A robot's soft finger is a braided air muscle. Its root needs an end piece that anchors it, lets in the air and plugs into the hand. Heights count from its seat in the hand.

- Seat: three flats of a hexagon, 12.8 mm across. Below it is an 8 mm bore, 10.8 mm deep, with a 4.2 mm air gallery opening at one side, its centre 4.9 mm down. An M4 screw with its own seal comes from below and reaches in 4.5 mm.
- Muscle, from 7 mm up: a tube of 8 mm bore and 1.5 mm wall, with a flat 4.1 mm from its axis. On the flat, on the side away from the gallery, lies a 6 x 0.5 mm leaf spring. Over both is a 0.5 mm braid, folded back round a ring of 1.6 mm wire.
- A ferrule slides on from the seat's end with a 14 mm bore, and is crimped to 13 mm.
- Loads: 5 bar, 390 N of braid pull balanced by the spring's push, and 10 N sideways 153 mm up.
- The air may be moist. 800 a year.

Moist air and a thin, stressed pilot call for stainless 303, turned from 12.7 mm hexagon bar so that the flats come free. The hexagon's corners would measure 14.7 mm; turned down to 13.8 they let the ferrule pass.

Three 8.8 mm barbs grip the tube, leaving its wall 1.1 mm under the braid. Below them an 11 mm collar overhangs a 7.8 mm neck. The ring in the braid's fold is 8.8 mm inside, so it can't pull over the collar. A slot 1.2 mm deep takes the spring's end, at 390 N / 3 mm² = 130 MPa, and a flat across the barbs beds the spring.

Air enters by a 2 mm side port and leaves through a 3 mm passage. Above the port, a 6.4 mm groove squeezes a 1 mm O-ring by 20%; below it, the screw's seal closes the end. The groove is the pilot's weakest section: 10 N × 155 mm / 24.5 mm³ = 63 MPa of bending, which leaves room for the screw's pull.

The model, in build123d:

```python
"""Root plug. Air comes in at the side of the pilot, between its O-ring and the screw's seal, and leaves through the stem.
Z counts from the hexagon's upper end, 7 mm above the seat"""

from build123d import *

UP, DOWN = (Align.CENTER, Align.CENTER, Align.MIN), (Align.CENTER, Align.CENTER, Align.MAX)
PITCH = {3: 0.5, 4: 0.7, 5: 0.8}
CORD = 1
GROOVE_D = 6.4
GROOVE_W = 1.3
GROOVE_LAND = 0.9
TUBE_D = 11
SPRING_T = 0.5
SPRING_X = 4.1
SLOT_DEEP, SLOT_PLAY = 1.2, 0.1  # the spring's end stands in a slot of the stop collar
LAND_D = 12.5
LAND_L = 1.5
NECK_D, NECK_Z, STOP_D, STOP_LAND, STOP_Z = 7.8, 4.5, TUBE_D, 1.7, 8
BARBS, BARB_L, BARB_D, BARB_ROOT_D, BARB_LAND, BARB_FOOT = 3, 3.5, 8.8, 7.8, 0.4, 1
HEX_AF, HEX_CORNERS, HEX_L = 12.7, 13.8, 7  # its corners are turned down, so that the ferrule passes
PIN_D = 8
PIN_L = 10.5
PIN_PLAY = 0.04
PIN_THREAD = 5.6
PIN_DRILL = 6.7
PASSAGE_D, SIDE_PORT_D, SIDE_PORT_Z = 3, 2, -10.8
STEM_FLAT = SPRING_X - (TUBE_D - BARB_D) / 2  # the rubber is squeezed as much on the flat as on the barbs
STEM_END = STOP_Z + BARBS * BARB_L
GROOVE_Z = -HEX_L - GROOVE_LAND - GROOVE_W / 2
SIDE_PORT = Pos(-PIN_D / 2, 0, SIDE_PORT_Z) * Rot(0, -90, 0)  # on the root plug


def outline(points):
    """A half section in (radius, z), for a revolve."""
    with BuildSketch(Plane.YZ) as section:
        Polygon(*points, align=None)
    return section.sketch


def stem_section():
    """Land for the ferrule, neck for the locking ring, stop collar and barbs."""
    points = [(LAND_D / 2, 0), (LAND_D / 2, LAND_L), (NECK_D / 2, LAND_L), (NECK_D / 2, NECK_Z), (STOP_D / 2, STOP_Z - STOP_LAND), (STOP_D / 2, STOP_Z), (BARB_D / 2, STOP_Z)]
    for k in range(BARBS):
        z = STOP_Z + k * BARB_L
        points += [(BARB_D / 2, z)] * (k > 0) + [(BARB_D / 2, z + BARB_LAND), (BARB_ROOT_D / 2, z + BARB_L - BARB_FOOT), (BARB_ROOT_D / 2, z + BARB_L)]
    return points


def spring_seat():
    """A flat across the barbs beds the leaf spring, through the rubber. A slot in the collar takes its whole end, and a lip keeps it there."""
    with BuildPart() as seat:
        with Locations((STEM_FLAT, 0, STOP_Z)):
            Box(STOP_D / 2, STOP_D, STEM_END, align=(Align.MIN, Align.CENTER, Align.MIN))
        with Locations((SPRING_X + SPRING_T / 2, 0, STOP_Z)):
            Box(SPRING_T + SLOT_PLAY, STOP_D, SLOT_DEEP, align=DOWN)
    return seat.part


def root_plug_section():
    pin, end, corner = (PIN_D - PIN_PLAY) / 2, -HEX_L - PIN_L, HEX_CORNERS / 2
    return [(0, end), (pin - 0.5, end), (pin, end + 0.5), (pin, -HEX_L), (corner - 0.4, -HEX_L), (corner, 0.4 - HEX_L), (corner, 0), *stem_section(), (0, STEM_END)]


with BuildPart() as plug:
    revolve(outline(root_plug_section()), Axis.Z)
    with BuildSketch():
        RegularPolygon(HEX_AF / 2, 6, major_radius=False, rotation=30)
    extrude(amount=STEM_END + 1, both=True, mode=Mode.INTERSECT)
    with BuildSketch(Plane.YZ):
        with Locations((GROOVE_D / 2, GROOVE_Z)):
            Rectangle(CORD, GROOVE_W, align=(Align.MIN, Align.CENTER))
    revolve(axis=Axis.Z, mode=Mode.SUBTRACT)
    add(spring_seat(), mode=Mode.SUBTRACT)
    Cylinder(PASSAGE_D / 2, 2 * STEM_END, mode=Mode.SUBTRACT)
    with Locations((0, 0, -HEX_L - PIN_L)):  # M4
        Cylinder(2, PIN_THREAD, align=UP, mode=Mode.SUBTRACT)
        Cylinder((4 - PITCH[4]) / 2, PIN_DRILL, align=UP, mode=Mode.SUBTRACT)
    with Locations(SIDE_PORT):
        Cylinder(SIDE_PORT_D / 2, PIN_D / 2, align=DOWN, mode=Mode.SUBTRACT)

result = plug.part
```
